On the right of a robotic mower the cutting disc comes close to the skirt, and a hand reaching under it must not meet the blades from below. This part closes that side.

Datum: the disc's axis, at the underside of the blade guard's rim.

- The rim is round, 107 mm in radius. Two bosses for 4.2 mm screws stand 78 mm to the right, 78 mm ahead and behind.
- The blades sweep a 100 mm radius, 5.4 mm above the rim's underside. Their screw heads pass 2.4 mm above it, up to 81 mm from the axis.
- Cover from 65 mm right of the axis out to the rim, but let grass reach the blades. No opening may admit a 12 mm finger.
- A 10 N push from below must not bring it into contact.
- Nothing may hang more than 8 mm below the rim.
- It slides over wet grass and stones. Yearly need: 30,000.

Only 2.4 mm separates this part from turning screw heads, so it has to be thin, flat and stiff. Steel sheet, 1.9 mm thick, does that where a plastic grid would need more depth.

The outer edge follows the guard's rim and rests against it. Two ears reach the screws. The inner edge is straight, 62 mm from the axis. Three slots, 7 mm wide, let the grass stand up into the blades and keep a 12 mm finger out.

The softest place is the innermost bar, 5.5 mm wide and 156 mm between the screws. Taken as free at its ends, it bends 1.2 mm under 10 N, half of the gap.

The plate has no bends, so one stroke of a compound die pierces, slots and blanks it from DC01. Tumbling takes off the burrs that would catch grass, and powder coating keeps off rust until stones scrape the underside bare. The steel then rusts and thins, so the plate must be changed before it is down to 1.6 mm, where 10 N would bend the innermost bar 2.0 mm of the 2.4 mm gap. With its screw heads it hangs 5.4 mm below the rim.

The model, in build123d:

```python
"""Skid. The origin is on the disc's axis at the plate's underside, 1.9 below the guard's rim; -x is the mower's right, and -y is ahead."""

import functools
import math
from build123d import *

CLEAR = 4.6
CUT_WIDTH = 200
GUARD_RADIUS = CUT_WIDTH / 2 + 7
SKID_SHEET, SKID_EDGE, SKID_SCREWS = 1.9, -62, [(-78, 78), (-78, -78)]  # covers the blades from below where they come near the right skirt
SKID_SLOT, SKID_SLOTS = 7, [(-71, 66), (-82, 56), (-93, 36)]  # width; x and half the length


def outline(corners, z=0.0, grow=0.0):
    """A closed outline at height z through corners (x, y) or (x, y, radius), grown all round by grow."""
    spots = [Vector(c[0], c[1], z) for c in corners]
    sense = math.copysign(1, sum(a.cross(b).Z for a, b in zip(spots, spots[1:] + spots[:1])))
    ends, arcs = [], []
    for k, here in enumerate(spots):
        come, go = (here - spots[k - 1]).normalized(), (spots[(k + 1) % len(spots)] - here).normalized()
        out = Vector(come.Y + go.Y, -come.X - go.X, 0) * (sense / (1 + come.dot(go)))
        here, turn = here + out * grow, math.atan2(come.cross(go).Z, come.dot(go))
        radius = max(corners[k][2] + grow * sense * math.copysign(1, turn), 0.3) if corners[k][2:] and corners[k][2] else 0
        reach = radius * math.tan(abs(turn) / 2)
        ends.append((here - come * reach, here + go * reach))
        arcs.append([Edge.make_tangent_arc(ends[-1][0], come, ends[-1][1])] if radius else [])
    edges = []
    for k, (_, leave) in enumerate(ends):
        arrive = ends[(k + 1) % len(ends)][0]
        edges += arcs[k] + ([Edge.make_line(leave, arrive)] if (arrive - leave).length > 1e-4 else [])
    return Wire(edges)


def skid_plan():
    """Its outer edge follows the guard's rim, and runs out on tangents to the ears."""
    ear = SKID_SCREWS[0][1] + 8
    apex = GUARD_RADIUS / math.cos(math.pi / 4 - math.acos(GUARD_RADIUS / math.hypot(ear, ear)))
    return [(SKID_EDGE, -ear, 5), (SKID_EDGE, ear, 5), (-ear, ear, 6), (-apex, 0, GUARD_RADIUS), (-ear, -ear, 6)]


@functools.cache
def make_skid():
    with BuildPart() as skid:
        with BuildSketch():
            add(Face(outline(skid_plan())))
            for x, half in SKID_SLOTS:
                with Locations((x, 0)):
                    SlotCenterToCenter(2 * half, SKID_SLOT, rotation=90, mode=Mode.SUBTRACT)
        extrude(amount=SKID_SHEET, dir=(0, 0, 1))
        with Locations(*SKID_SCREWS):
            Hole(CLEAR / 2)
    return skid.part


result = make_skid()
```
